This wall closes the electronics room of an outdoor stage light and cools its power supply; fan intake air passes its front. The front face is the datum, centred on the beam, and it rests on six M4 posts on 90 mm radius and on two cable ducts, 25 mm outside and 15 mm inside, 93 mm either side, each sealed by a 17 x 2 mm O-ring. The M4 screws come from behind, with bonded washers under their heads that seal the holes. Behind, the supply has a 147 x 76 mm base centred 18 mm up, gives off about 25 W and takes M3 screws at 138 x 60 mm. The rear cover meets it 11 mm back, with ten M3 screws on 118.5 mm radius and a 2 mm gasket that needs 1.55 mm. A fan cable passes an M12 gland 72 mm up. A safety cable on the cover may pull with 840 N. 4,000 a year.

The supply's heat has to cross this wall, so it is aluminium, die-cast in A380 with a 3.5 mm plate. A raised seat of 152 x 79 mm takes the supply's whole base. It is milled flat, left bare for thermal paste, and hollowed from the front to 4 mm, so the heat has a short way to the intake air.

The front face closes metal to metal on posts and ducts. Grooves 1.5 mm deep then squeeze the duct O-rings by 25%.

Round each cover screw a small stop stands 1.55 mm above the gasket's land. The cover bottoms on these stops, however hard the screws are tightened.

Bosses thicken the wall for the M12 gland, the supply's screws and an earth screw. The earth boss's end stays bare for its terminal, and so does the front face where it meets posts and ducts. The rest is powder-coated. If one M4 screw took the whole safety pull directly, it would see 840 N / 8.8 mm2 = 95 MPa.

CAD program (CadQuery, mm):

```python
"""Bulkhead. The front face lies at z = -45 and the rear toward -z; y is up, and the beam's axis is x = y = 0."""

import math
import cadquery as cq


def polar(radius, *angles):
    return [(radius * math.cos(math.radians(a)), radius * math.sin(math.radians(a))) for a in angles]


def fourfold(*angles):
    return [b for a in angles for b in (a, 180 - a, 180 + a, -a)]


BULKHEAD = -45
JOINT = -56
FLANGE_R = 122
COVER_SCREW_R, COVER_SCREW_ANGLES = 118.5, [*fourfold(35, 55), 90, 270]
COVER_SCREWS = polar(COVER_SCREW_R, *COVER_SCREW_ANGLES)
DUCT_SEAL = (17, 2)
SQUEEZE = 0.25
GROOVE_W = 1.4
GASKET_GAP = 1.55
LAND_R = 117.8
DUCT_X = 93
DUCT_D = 15
DUCT_END = 25
DUCTS = polar(DUCT_X, 0, 180)
POSTS = polar(90, *fourfold(18), 90, 270)
GLAND, GLAND_Z = (0, 72), BULKHEAD - 7.5
SUPPLY_Y = 18
SUPPLY_Z = -55
SEAT = (152, 79)
SUPPLY_EARS = [(x, y) for x in (-69, 69) for y in (-30, 30)]
SUPPLY_SCREWS = [(x, y + SUPPLY_Y) for x, y in SUPPLY_EARS]
BOND = (74, -50)
BOND_Z = BULKHEAD - 12


def turned(*corners):
    """The closed profile through the corners (radius, z), turned about z."""
    return cq.Workplane("XZ").polyline(corners).close().revolve(360, (0, 0, 0), (0, 1, 0))


def pegs(points, z0, d0, z1, d1=None):
    """Round bosses or holes along z, d0 across at z0 and d1 at z1."""
    (z0, d0), (z1, d1) = sorted([(z0, d0), (z1, d1 or d0)])
    if d0 == d1:
        return cq.Workplane("XY", origin=(0, 0, z0)).pushPoints(points).circle(d0 / 2).extrude(z1 - z0)
    cone = cq.Solid.makeCone(d0 / 2, d1 / 2, z1 - z0, cq.Vector(0, 0, z0))
    return cq.Workplane("XY").pushPoints(points).eachpoint(lambda loc: cone.moved(loc))


def groove(ring, z, at, draft):
    """The groove for an O-ring, sunk from the face at z; the ring clings to its inner wall."""
    bore, cord = ring
    inner, outer, depth = bore / 2, bore / 2 + GROOVE_W * cord, cord * (1 - SQUEEZE)
    flare = depth * math.tan(math.radians(draft))
    cutter = turned((inner - flare, z), (outer + flare, z), (outer, z - depth), (inner, z - depth)).val()
    return cq.Workplane("XY").pushPoints(at).eachpoint(lambda loc: cutter.moved(loc))


def plinth(centre, size, corner, z0, z1, grow):
    """A rounded rectangle at z0 that grows by so much a side up to z1."""
    low = cq.Sketch().rect(*size).vertices().fillet(corner)
    high = cq.Sketch().rect(size[0] + 2 * grow, size[1] + 2 * grow).vertices().fillet(corner + grow)
    return (
        cq.Workplane("XY", origin=(*centre, z0))
        .placeSketch(low, high.moved(cq.Location(cq.Vector(0, 0, z1 - z0))))
        .loft(ruled=True)
    )


def cast_bulkhead():
    inside, land = BULKHEAD - 3.5, JOINT + GASKET_GAP
    bosses = (
        cq.Workplane("XY", origin=(0, 0, land))
        .circle(FLANGE_R - 2)
        .extrude(BULKHEAD - land)
        .intersect(pegs(COVER_SCREWS, inside, 13, land, 12.2))
    )
    plate = turned(
        (0, BULKHEAD), (FLANGE_R - 0.3, BULKHEAD), (FLANGE_R, land),
        (LAND_R, land), (LAND_R - 0.5, inside), (0, inside),
    )
    plate = plate.edges("%CIRCLE").edges(">>Z[-2]").fillet(1.5)
    plate = plate.edges("%CIRCLE").edges(">Z").fillet(0.8)
    # a milled seat on which the supply's whole base lies in thermal paste, bosses and passages
    seat = plinth((0, SUPPLY_Y), SEAT, 5, SUPPLY_Z, inside, 0.5)
    recess = plinth((0, SUPPLY_Y), [v - 7 for v in SEAT], 2, SUPPLY_Z + 4, BULKHEAD, 0.5).cut(
        pegs(SUPPLY_SCREWS, SUPPLY_Z + 4, 9, BULKHEAD, 8)
    )
    return (
        plate.union(bosses)
        .union(pegs(COVER_SCREWS, land, 5.4, JOINT, 5.2))  # stops that set the gasket's squeeze
        .union(seat)
        .cut(recess)
        .union(pegs(DUCTS, inside, DUCT_END + 4, inside - 1, DUCT_END + 3))
        .union(pegs([BOND], inside, 9, BOND_Z, 8.2))
        .union(pegs([GLAND], inside, 20, GLAND_Z, 19))
        .cut(pegs([GLAND], BULKHEAD, 9, GLAND_Z, 9.9))
        .cut(pegs(DUCTS, BULKHEAD, DUCT_D - 0.6, inside - 1, DUCT_D))
        .cut(pegs(DUCTS, inside + 0.5, DUCT_D - 0.4, inside - 1, DUCT_D + 2.6))
        .cut(groove(DUCT_SEAL, BULKHEAD, at=DUCTS, draft=9))
    )


result = (
    cast_bulkhead()
    .cut(pegs(COVER_SCREWS, BULKHEAD, 3, JOINT))
    .cut(pegs(POSTS, BULKHEAD, 4.5, JOINT))
    .cut(pegs(SUPPLY_SCREWS, SUPPLY_Z, 3, SUPPLY_Z + 7.5))
    .cut(pegs([BOND], BOND_Z, 4, BOND_Z + 9.5))
    .cut(pegs([GLAND], BULKHEAD, 12, GLAND_Z))  # M12 x 1.5
)
```
